A distance sensor looks out through a tall opening in the front of a teaching robot. Your part holds it there and closes the opening behind it, so that children can't reach the wiring.

All sizes are from the top middle of the part's rear face, x forward.
- The opening runs from the top to 45.5 mm down; it is 18.5 mm wide at the bottom and 26.5 at the top. Below it the front wall's inner face is 10.3 mm forward.
- The sensor's board is 20 x 24 x 1.6 mm. Its two M2.5 holes, 16 mm apart, are 8 mm down and 2.5 mm below its top edge. Its plug points down and ends 31.5 mm down; plug and socket stand 4.5 mm off the board's face. It is fitted from the front.
- The cover has two grooves, 26.5 mm long, with floors 29.1 mm apart and rail edges 24.3 apart. The right one is 2.65 mm wide in x, the left one 3.45. The right one has a window in its floor, 20.3 to 24.2 mm down.

It goes in from below, only the right way round, and comes out without tools. Yearly need: 150.

To close the opening, the plate runs 46.5 mm down, 1 mm past its lower edge, and is 23.8 mm wide; the tongues cover the rest at the top. It is 3.8 mm thick, so that the mount comes out with the sensor on: the socket reaches 3.8 + 1.6 + 4.5 = 9.9 mm forward and passes the front wall with 0.4 mm to spare. With a plate of 4.8 mm it would catch the wall below the opening, 0.6 mm too far. The screws are M2.5 x 5, which have 3.4 mm of thread behind the board.

A fence 3 mm high frames the board on three sides and stays open at the bottom for the plug. It is notched round both screw heads, so that they seat on the board and not on the fence.

Below the plug the sensor's own leads would hang in front of the plate, where a child could reach them from 31.5 to 45.5 mm down. So the fence's two sides run on to 46.5 mm down. From 32.5 mm down they stand 4.9 mm high and carry a shield 1.2 mm thick across their front, with its outer face 3.8 + 4.9 + 1.2 = 9.9 mm forward, level with the socket. The leads leave at the open bottom.

The shield bars the plug's way into a board that is already in place. The plug, 4.5 mm thick, is therefore first passed up through the 4.9 mm behind the shield and pushed into its socket. Then the board goes in, bottom edge first so that the leads aren't pinched on the shield, and is screwed on.

The part is PLA, printed flat, which lays the latch along its layers. The shield prints as a bridge of 20.6 mm between the fence's sides, without support. That latch is a finger 18 mm long and 1.5 thick with a 0.9 mm barb. Its tail is pinched against the plate itself, so no separate grip is needed. Behind the barb the plate's edge is cut back 0.5 mm, or the finger would meet it early.

The left tongue is 3.2 mm thick and won't enter the right groove. Three nubs stop the mount from rocking.

The model, in CadQuery:

```python
"""Sensor mount. The origin is the top middle of the rear face; here z points forward, y up and x to the robot's left."""

import cadquery as cq

SLIDE_PLAY = 0.25
PILOT_M25 = 2.0
RIB_T = 1.6
MOUNT_TOP_H = 65.5
TONGUE_T = 2.4
TONGUE_W = 2.5
TONGUE_L = 6
LEAD_IN = 0.8
KEYED_T = 3.2  # a plain tongue so thick can't enter the latch's groove
NUB_R, NUB_H, NUB_INSETS = 1, 0.3, (3, 23)  # 0.05 tight across the groove
FINGER_W, FINGER_L, BARB, BARB_L = 1.5, 18, 0.9, 3.5  # 0.6 % strain going in
RAIL_L = TONGUE_L + FINGER_L + 2.5
TAIL_L, TAIL_STEP, PINCH_L, LATCH_RELIEF = 44, 1.8, 10, 0.5
SENSOR_MOUNT_W = 23.8
SENSOR_MOUNT_L = 46.5
SENSOR_MOUNT_T = 3.8  # so thin that the sensor's socket passes the front wall
SENSOR_H, FENCE_H, FENCE_L = 57.5, 3, 32.5
SHIELD_ROOM, SHIELD_T = 4.9, 1.2  # the plug, 4.5 thick, passes behind the shield
HEAD_BORE_D = 5.6
SENSOR_HOLES = 16
SENSOR_TOP = 2.5


def block(xs, ys, zs):
    """A box between two values of each of x, y and z."""
    spans = (xs, ys, zs)
    return cq.Workplane("XY").box(*(abs(b - a) for a, b in spans)).translate(tuple(sum(span) / 2 for span in spans))


def about(middle, width):
    return middle - width / 2, middle + width / 2


SENSOR_EDGES = (SENSOR_MOUNT_W, -1, KEYED_T)


def rail_edges(width, hand, plain_t, step):
    """Both edges of a slide-in mount. The latch's tail stands `step` further out below the rail; it is pinched against the mount itself, and pulled."""
    half, edge, barb = width / 2, width / 2 + TONGUE_W, -TONGUE_L - FINGER_L
    inner, knee = edge - FINGER_W, -RAIL_L - 1
    latch = ((0, 0), (0, -TONGUE_L), (inner, -TONGUE_L), (inner, knee - LEAD_IN), (inner + step, knee - LEAD_IN - step), (inner + step, -TAIL_L), (edge + step, -TAIL_L), (edge + step, knee - step), (edge, knee),
             (edge, barb), (edge + BARB, barb), (edge + BARB, barb + LEAD_IN), (edge, barb + BARB_L), (edge, -LEAD_IN), (edge - LEAD_IN, 0))
    plain = ((half, 0), (half, -RAIL_L), (edge, -RAIL_L), (edge, -LEAD_IN), (edge - LEAD_IN, 0))
    latch_edge = (
        cq.Workplane("XY")
        .polyline([(hand * u, v) for u, v in latch]).close()
        .extrude(TONGUE_T)
        .union(block((hand * (inner + step), hand * (edge + step)), (-TAIL_L, PINCH_L - TAIL_L), (0, KEYED_T)))
    )
    plain_edge = cq.Workplane("XY").polyline([(-hand * u, v) for u, v in plain]).close().extrude(plain_t)

    # Three nubs press the tongues on one wall of their grooves, so that the mount can't rock
    middle = half + TONGUE_W / 2
    nub = cq.Workplane("XY").sphere(NUB_R)
    latch_edge = latch_edge.union(nub.translate((hand * middle, -NUB_INSETS[0], TONGUE_T + NUB_H - NUB_R)))
    for inset in NUB_INSETS:
        plain_edge = plain_edge.union(nub.translate((-hand * middle, -inset, plain_t + NUB_H - NUB_R)))
    return latch_edge, plain_edge


def edge_relief(width, hand, length, thick):
    """A mount that runs on below its rail is cut back behind the latch, so that the barb swings clear of its window."""
    return block((hand * (width / 2 - LATCH_RELIEF), hand * width / 2), (-length, BARB_L - TONGUE_L - FINGER_L), (0, thick))


latch_edge, plain_edge = rail_edges(*SENSOR_EDGES, TAIL_STEP)
screws = SENSOR_H - MOUNT_TOP_H
bay_top = screws + SENSOR_TOP + 2 * SLIDE_PLAY
shield_back = SENSOR_MOUNT_T + SHIELD_ROOM
shield_face = shield_back + SHIELD_T
mount = (
    block(about(0, SENSOR_MOUNT_W), (-SENSOR_MOUNT_L, 0), (0, SENSOR_MOUNT_T))
    .union(latch_edge)
    .union(plain_edge)
    # Fence round three sides of the sensor's board
    .union(block(about(0, SENSOR_MOUNT_W), (-FENCE_L, bay_top + RIB_T), (SENSOR_MOUNT_T, SENSOR_MOUNT_T + FENCE_H)))
    .cut(block(about(0, SENSOR_MOUNT_W - 2 * RIB_T), (-FENCE_L, bay_top), (SENSOR_MOUNT_T, SENSOR_MOUNT_T + FENCE_H)))
    # Below the plug the fence runs on, higher, and carries a shield in front of the leads
    .union(block(about(0, SENSOR_MOUNT_W), (-SENSOR_MOUNT_L, -FENCE_L), (SENSOR_MOUNT_T, shield_face)))
    .cut(block(about(0, SENSOR_MOUNT_W - 2 * RIB_T), (-SENSOR_MOUNT_L, -FENCE_L), (SENSOR_MOUNT_T, shield_back)))
    .cut(edge_relief(*SENSOR_EDGES[:2], SENSOR_MOUNT_L, shield_face))
)

seats = cq.Workplane("XY", origin=(0, screws, SENSOR_MOUNT_T)).rarray(SENSOR_HOLES, 1, 2, 1)
mount = (
    mount
    .cut(seats.circle(PILOT_M25 / 2).extrude(-SENSOR_MOUNT_T))
    .cut(
        cq.Workplane("XY", origin=(0, screws, SENSOR_MOUNT_T))
        .rarray(SENSOR_HOLES, 1, 2, 1)
        .circle(HEAD_BORE_D / 2)
        .extrude(FENCE_H)
    )  # the screw heads pass the fence and seat on the board
)

result = mount
```
